Near the feet of a folding outdoor table, two legs stand 429 mm apart between their inside faces and need a cross member to stop them from racking sideways. Each leg has a mortise 22.3 mm along the leg, 10.3 mm across and 17 mm deep, and a 16 mm thick corner bracket sits on the member's upper edge at either end, located by an 8 x 30 mm dowel 35 mm from the leg that enters the member by half its length. A 100 N push on the table's side puts up to 23 N m into each end joint. It gets rain and salt; 300 a year.

Racking bends the member in the plane of the legs, so its deeper side goes along the leg. A teak bar 32 x 20 mm has a modulus of 3,400 mm³, and 23 N m makes 7 MPa, or at most 10 MPa where a dowel hole weakens it. The 20 mm edge, with its corners rounded to 2 mm, leaves a 16 mm flat that just seats the bracket.

The shoulders are 429 mm apart and set the leg spacing. Beyond them are tenons 22 x 10 mm and 16 mm long, fitted on all four sides with 0.3 mm for epoxy. A tenon's own modulus is only 807 mm³, or 29 MPa if it worked alone, which is why the brackets matter.

Their dowel holes are 8.1 mm wide and 16 mm deep in one edge, 35 mm from each shoulder. The bar is crosscut, then tenoned on the router.

The part in CadQuery (millimetres):

```python
"""Inner stretcher. Its upper edge, which seats the brackets, faces -Y."""

import cadquery as cq

BOARD = 24
GAP = 2.5  # between wooden faces that move
PITCH = 50
TENON_L = 16
STRETCHER_W, STRETCHER_T, EDGE_R = 32, 20, 2
STRETCHER_TENON = (22, 10)
DOWEL_AT = 35
DOWEL_HOLE, DOWEL_DEPTH = 8.1, 16
RAIL_Y = 4 * PITCH
INNER_Y = RAIL_Y + BOARD + GAP
INNER_SPAN = 2 * INNER_Y - BOARD


def tenoned_bar(span, width, thickness, tenon, edge_r):
    """A bar along x with a tenon beyond each shoulder."""
    return (
        cq.Workplane("XY")
        .box(span, width, thickness)
        .edges("|X")
        .fillet(edge_r)
        .union(cq.Workplane("XY").box(span + 2 * TENON_L, *tenon))
    )


span = INNER_SPAN

result = (
    tenoned_bar(span, STRETCHER_W, STRETCHER_T, STRETCHER_TENON, EDGE_R)
    .faces("<Y")
    .workplane(origin=(0, 0, 0))
    .rarray(span - 2 * DOWEL_AT, 1, 2, 1)
    .hole(DOWEL_HOLE, DOWEL_DEPTH)
)
```
